Ribbed belts link ten conveyor rollers inside a side channel 960 mm long and 150 mm high, and fingers must be kept out of them from the carton side. From the channel's outer face, lower edge and one end: the flanges are 40 mm wide below and 72 mm above, both 3 mm thick; the belts run out to 67.5 mm; the 50 mm rollers cross at height 65, from x = 50 at 91 mm pitch; two 50 × 16 mm ties cross at height 20, x = 190 and 832; and a drive belt, 9 mm wide and 51 mm out, leaves downward at x = 642, about 105 mm across its runs. M5 screws come down through the upper flange at x = 80, 480 and 880, 53 mm out, into weld nuts on the guard. An end stop, held by four M6 screws, closes the carton lane at the far end; its lip lies at height 78 to 81, from x = 932 to 968, and begins 74 mm out. Belts must be changeable, and 200 are needed a year.

The guard closes the open side of the channel, so it is a shallow tray of 2 mm stainless 304, laser cut and bent on all four edges. It needs no paint to be rubbed off by cartons.

Its face stands 71 mm out, which leaves 1.5 mm to the outer belts. The bottom flange is 29 mm deep and ends 2 mm short of the channel's lower flange. The end flanges are 66 mm deep and close the channel's ends.

Ten holes of 56 mm leave 3 mm round each roller, too little for a finger. Because they are full holes, the guard slides back along the rollers when belts are changed. The end stop must come off first, with its four screws, for its lip stands only 3 mm behind the guard's face. The slots for the ties, 54 × 18 mm, allow the same.

A 114 mm wide notch in the bottom flange passes the drive belt with about 4 mm at each side. Three screws through the top flange hold the guard, in square M5 weld nuts of stainless steel, welded on under its 5.5 mm holes, where no hand could hold a loose nut.

CAD program (CadQuery, mm):

```python
"""Belt guard."""

import cadquery as cq

SHEET = 2
EDGE_BREAK = 0.3
CONVEYOR_X, SIDE_Z, SIDE_T, SIDE_FLANGES = (-1868, -908), (480, 630), 3, (40, 72)
ROLLERS, ROLLER_X, ROLLER_PITCH, ROLLER_D, ROLLER_Z = 10, -1818, 91, 50, 545
BELT_Y = (51, 63)
BELT = (9, 2)
TIE, TIE_X, TIE_Z = (50, 16), (-1678, -1036), 500
CRADLE_X = -1226
GUARD_Y = 71
GUARD_GAP = 3
BELT_WAY = 114
Z = cq.Vector(0, 0, 1)
CLEARANCE = {5: 5.5}


def fold(depth, t, plane, length):
    """A bent sheet, with an inside radius of one thickness."""
    return (
        cq.Workplane(plane)
        .moveTo(-1, 0)
        .lineTo(0, 0)
        .tangentArcPoint((2 * t, 2 * t), relative=False)
        .lineTo(2 * t, depth)
        .lineTo(t, depth)
        .lineTo(t, 2 * t)
        .tangentArcPoint((0, t), relative=False)
        .lineTo(-1, t)
        .close()
        .extrude(length)
    )


def pan(corners, depths, t=SHEET):
    """A sheet with its face on the plane, and a flange of each depth folded down from the edges, counter-clockwise. The corners are those of the flat middle."""
    sheet = cq.Workplane("XY").polyline(corners).close().extrude(-t)
    corners = [cq.Vector(*p) for p in corners]
    for a, b, depth in zip(corners, corners[1:] + corners[:1], depths):
        along = (b - a).normalized()
        plane = cq.Plane(origin=a + along * t, xDir=along.cross(Z), normal=along)
        sheet = sheet.union(fold(depth, t, plane, (b - a).Length - 2 * t))
    return sheet


SIDE_H = SIDE_Z[1] - SIDE_Z[0]
ROLLER_XS = [ROLLER_X + k * ROLLER_PITCH for k in range(ROLLERS)]
CONVEYOR_L = CONVEYOR_X[1] - CONVEYOR_X[0]
GUARD_SCREWS_X = (-400, 0, 400)
GUARD_SCREWS_IN = 18


def make_belt_guard(edge=EDGE_BREAK):
    """It shuts the channel round the belts, and slides back along the rollers when they are changed, once the end stop is off.
    The origin is at the middle of the channel's length, level with its lower edge, on the guard's outer face, 71 out.
    x runs toward the end that the brief measures from, y up, and z out of the channel."""
    half, high, middle = CONVEYOR_L / 2 - 3 * SHEET, SIDE_H - SIDE_T, sum(CONVEYOR_X) / 2
    tie_y = TIE_Z - SIDE_Z[0]

    guard = pan(
        [(-half, 2 * SHEET), (half, 2 * SHEET), (half, high - 2 * SHEET), (-half, high - 2 * SHEET)],
        [GUARD_Y - SIDE_FLANGES[0] - 2, GUARD_Y - 5, 30, GUARD_Y - 5],
    )
    ties = (
        cq.Workplane("XY")
        .pushPoints([(middle - x, tie_y) for x in TIE_X])
        .box(TIE[0] + 4, TIE[1] + 2, 3 * SHEET)
    )
    belt_way = (
        cq.Workplane("XY")
        .box(BELT_WAY, SHEET, BELT_Y[0] + BELT[0] / 2 + GUARD_GAP, centered=(True, False, False))
        .translate((middle - CRADLE_X, 0, -GUARD_Y))
    )
    guard = guard.cut(ties).cut(belt_way)

    def is_cut(e):
        """The long edges of the cut faces: the bends' ends, the flanges' rims and the tie openings."""
        if abs(e.Length() - SHEET) < 0.01:
            return False
        c = e.Center()
        return e.geomType() == "CIRCLE" or c.z < -2.5 * SHEET or abs(c.y - tie_y) < TIE[1] / 2 + 2

    guard = guard.edges().filter(is_cut).chamfer(edge)

    rollers = (
        cq.Workplane("XY")
        .pushPoints([(middle - x, ROLLER_Z - SIDE_Z[0]) for x in ROLLER_XS])
        .circle(ROLLER_D / 2 + GUARD_GAP)
        .extrude(-SHEET)
    )
    screws = (
        cq.Workplane("XZ", origin=(0, high, 0))
        .pushPoints([(x, -GUARD_SCREWS_IN) for x in GUARD_SCREWS_X])
        .circle(CLEARANCE[5] / 2)
        .extrude(SHEET)
    )
    return guard.cut(rollers).cut(screws)


result = make_belt_guard()
```
